This lid closes the back of a surveillance drone and carries its video radio and three antennas, in sun and light rain. Places are (sideways, aft) from one datum, with heights above it, in mm. It fills a recess in the foam, 1.2 deep measured upright, whose edge runs 0.3 outside the line through (±37, −117), (±44, −50) and (±57, 22). The back it continues is arched, 39 to 43 high on the centre line. Below stand four frame posts, tops at 18.5, at (±29, −108) and (±46, 13). The 42 g radio hangs by ears at (±27, −66) and (±27, −30), their tops at 29. Threaded 6.35 mm antenna jacks, 11 long, stand upright at (±34, −5) and (0, −98); the last takes an antenna 18 across. Each long antenna pulls with 0.33 N of drag, 100 above its jack. The radio must come out for service. Yearly need: 1,500.

Sunlight points to ASA, and the doubly curved skin to injection moulding. The shell is 1.2 mm thick measured upright, which leaves about 1.05 mm square to the skin at its steep side edges. It follows the back, so it lies flush.

Jacks and screws need level faces on a sloping skin, so each gets a sunk seat with a 1.5 mm floor. The four screw seats have their floors at 20 mm, which puts their undersides exactly on the posts at 18.5 mm. The screws then clamp plastic to frame and do not squeeze the foam.

The side antennas' seats are 14 mm across and the well for the single one 20.4 mm, with 6.5 mm holes for the jacks. Drag on a long antenna is only 33 N·mm at its seat. In flight rain can stand in these three wells, and would run in through the 0.075 mm that the holes leave all round the 6.35 mm jacks. So each jack is bedded in a ring of neutral-cure silicone against the underside of its floor, and its nut is tightened while that is wet. The silicone cures before the cover is fitted.

Four bosses reach down to 29 mm and take the radio's screws from below, so radio and cover lift off together. Wells and bosses have draft and open along the tool's draw, so no slide is needed.

The part in build123d (millimetres):

```python
"""Radio cover."""

import math
from bisect import bisect
from functools import cache
from build123d import *

PILOT_D = 1.75  # the hole for a 2.2 mm thread-forming screw
HALF_SPAN = 550
INCIDENCE = 3
WING = [(0, -58, 143, 13), (HALF_SPAN, 42, 156, 6.2)]  # x, leading edge, trailing edge, half thickness; a symmetric section
EDGE_LAND = 1.55  # half the land on the foam's edges
PLUG_Y = 54
CHINE = [(-252, 5), (-249, 14), (-242, 23), (-227, 35), (-204, 47), (-175, 56), (-110, 69), (-48, 81), (10, 86), (70, 88), (130, 84), (175, 72)]
SPINE = [(-252, -18), (-247, -11), (-235, 0), (-210, 13), (-183, 23), (-145, 34), (-100, 41), (-50, 43), (0, 42), (50, 38), (100, 31), (135, 23), (157, 10), (168, -5)]
KEEL = [(-252, 60), (-150, 64), (-90, 61), (0, 53), (80, 44.5), (116, 41), (132, 33), (148, 20), (168, 7)]  # the belly's depth; this cover uses only the back
BELLY_FULLNESS = [(-252, 2.2), (-160, 2.4), (-50, 2.2), (40, 2.5), (110, 3.2), (168, 2.6)]
PLAN_FRONT = [(0, -208), (30, -206), (46, -200), (56, -175), (69, -110), (77, -73), (83, -55), (90, -45), (102, -39.5), (125, -35.3)]  # x, y
ROOT_FADE = [(0, 0), (45, 0), (68, 0.45), (88, 1), (125, 1)]  # x, share of the wing's thickness
TAIL_Y, TAIL_HALF, SHOULDER_Y, BLEND = 168, 88, -48, 2.6
ROOT_FILLET = (0.9, 12, 0.3)  # where the back runs into the wing: share of the chine's half width, spread, and share of the wing's thickness that is added
SEAM_Y = -175
COVER_T, SEAT_T = 1.2, 1.5
COVER_OUTLINE = [(37, -117), (44, -50), (57, 22)]
COVER_SCREWS = [(sx * x, y) for sx in (-1, 1) for x, y in ((29, -108), (46, 13))]
WELL_D, WELL_Z = 8, 20  # the screws' wells
ANTENNA_AT = (34, -5)
ANTENNA_SEAT_Z = 25
STUB_Y = -98
STUB_SEAT_Z = 35
STUB_D = 18
RADIO_Y, RADIO_Z, RADIO_HOLES = -48, 29, [(x, y) for x in (-27, 27) for y in (-18, 18)]
CUT = Mode.SUBTRACT


def along(rows, at):
    """The values of a table at a place, on a curve through its rows that never overshoots them."""
    at = min(max(at, rows[0][0]), rows[-1][0])
    k = min(bisect([r[0] for r in rows], at) - 1, len(rows) - 2)
    step = rows[k + 1][0] - rows[k][0]
    t, values = (at - rows[k][0]) / step, []
    for i in range(1, len(rows[0])):
        rates = [(b[i] - a[i]) / (b[0] - a[0]) for a, b in zip(rows, rows[1:])]
        slopes = [rates[0], *(2 * p * q / (p + q) if p * q > 0 else 0 for p, q in zip(rates, rates[1:])), rates[-1]]
        values.append((1 + 2 * t) * (1 - t) ** 2 * rows[k][i] + t * (1 - t) ** 2 * step * slopes[k] + t * t * (3 - 2 * t) * rows[k + 1][i] + t * t * (t - 1) * step * slopes[k + 1])
    return values if len(values) > 1 else values[0]


def steps(first, last, count):
    return [first + (last - first) * k / count for k in range(count + 1)]


def tan(degrees):
    return math.tan(math.radians(degrees))


def peg(at, way, length, d, angle=0.0):
    """A round pin, boss or hole from a point; it narrows by its draft angle as it goes."""
    plane = Plane(at, z_dir=way)
    return Solid.make_cone(d / 2, d / 2 - length * tan(angle), length, plane) if angle else Solid.make_cylinder(d / 2, length, plane)


def plan(half_outline, radius, grow=0.0):
    """A plan view that is symmetric about x = 0, with round corners."""
    with BuildSketch() as outline:
        Polygon(*half_outline, *((-x, y) for x, y in reversed(half_outline)), align=None)
        fillet(outline.vertices(), radius)
        if grow:
            offset(amount=grow)
    return outline.sketch


def drafted(outline, z0, z1, angle=0.0):
    """An outline at z0 extruded up or down to z1; it narrows by its draft angle as it goes."""
    way = (0, 0, math.copysign(1, z1 - z0))
    with BuildPart() as body:
        extrude(Pos(0, 0, z0) * outline, amount=abs(z1 - z0), dir=way)
        if angle:
            draft(body.faces().filter_by(Plane.XY, reverse=True), Plane((0, 0, z0), z_dir=way), angle)
    return body.part


def naca(share):
    """Height of a symmetric NACA four-digit section at a share of its chord; 1 at its thickest."""
    s = min(max(share, 0), 1)
    return max(10 * (0.2969 * math.sqrt(s) - 0.126 * s - 0.3516 * s**2 + 0.2843 * s**3 - 0.1036 * s**4), 0)


def parting(y):
    """Where the foam halves meet: along the chine, then along the wing's chord."""
    shoulder = (PLUG_Y - SHOULDER_Y) * tan(INCIDENCE)
    return (PLUG_Y - y) * tan(INCIDENCE) if y > SHOULDER_Y else shoulder * (y - SEAM_Y) / (SHOULDER_Y - SEAM_Y)


def tail_edge(x):
    rear = along(WING, abs(x))[1]
    return rear + (TAIL_Y - rear) * max(1 - (x / TAIL_HALF) ** 4, 0) ** 2


def fuselage_height(x, y, side):
    """The foam's back (side 1) or belly (side -1): an arch or a fuller one, blended into the wing's root."""
    out, aft = min(abs(x) / along(CHINE, y), 1), min(y, 0) + max(y, 0) * TAIL_Y / tail_edge(x)
    crest = along(SPINE if side > 0 else KEEL, aft) - side * parting(aft) - EDGE_LAND
    hull = max(crest, 0) * (1 - out ** (2 if side > 0 else along(BELLY_FULLNESS, y)))
    front, (_, rear, half) = along(PLAN_FRONT, abs(x)), along(WING, abs(x))
    root = along(ROOT_FADE, abs(x)) * (half - EDGE_LAND) * naca((y - front) / (rear - front))
    share, spread, rise = ROOT_FILLET
    blend = (side > 0) * rise * root * math.exp(-(((abs(x) - share * along(CHINE, y)) / spread) ** 2))
    return parting(y) + side * (EDGE_LAND + (hull**BLEND + root**BLEND) ** (1 / BLEND) + blend)


@cache
def fuselage_skin(side):
    """All that lies under the back or over the belly: a surface through lengthwise sections, extruded."""
    net = []
    for x in steps(-PLAN_FRONT[-1][0], PLAN_FRONT[-1][0], 72):
        front, rear = along(PLAN_FRONT, abs(x)), tail_edge(x)
        stations = [front + (rear - front) * (1 - math.cos(t)) / (1 - math.cos(2.8)) for t in steps(0, 2.8, 40)]
        net.append([(x, y, fuselage_height(x, y, side)) for y in stations])
    return Solid.extrude(Face.make_surface_from_array_of_points(net, tol=0.1, min_deg=3, max_deg=3), (0, 0, -side * 90))


def under_back(depth):
    return Pos(0, 0, -depth) * fuselage_skin(1)


def cover_plan(grow=0.0):
    return plan(COVER_OUTLINE, 6, grow)


def cover_seats():
    """Each sunk seat of the radio cover: place, height of its floor, its diameter and its hole."""
    antennas = [((way * ANTENNA_AT[0], ANTENNA_AT[1]), ANTENNA_SEAT_Z, 14, 6.5) for way in (-1, 1)]  # SMA panel holes; silicone under each floor seals the jack
    return [*((at, WELL_Z, WELL_D, 2.4) for at in COVER_SCREWS), *antennas, ((0, STUB_Y), STUB_SEAT_Z, STUB_D + 2.4, 6.5)]


with BuildPart() as cover:
    add(drafted(cover_plan(), 5, 60) & fuselage_skin(1))
    add(under_back(COVER_T), mode=CUT)
    for at, z, d, hole in cover_seats():
        add(peg((*at, z - SEAT_T), (0, 0, 1), 25, d + 2.6, -1) & under_back(COVER_T / 2))
        add([peg((*at, z), (0, 0, 1), 25, d, -1), peg((*at, z - 2), (0, 0, 1), 3, hole)], mode=CUT)
    for x, y in RADIO_HOLES:
        add(peg((x, RADIO_Y + y, RADIO_Z), (0, 0, 1), 20, 4.4, -1) & under_back(COVER_T / 2))
        add(peg((x, RADIO_Y + y, RADIO_Z), (0, 0, 1), 20, PILOT_D + 0.05, 0.55) & under_back(COVER_T + 0.1), mode=CUT)

result = cover.part
```
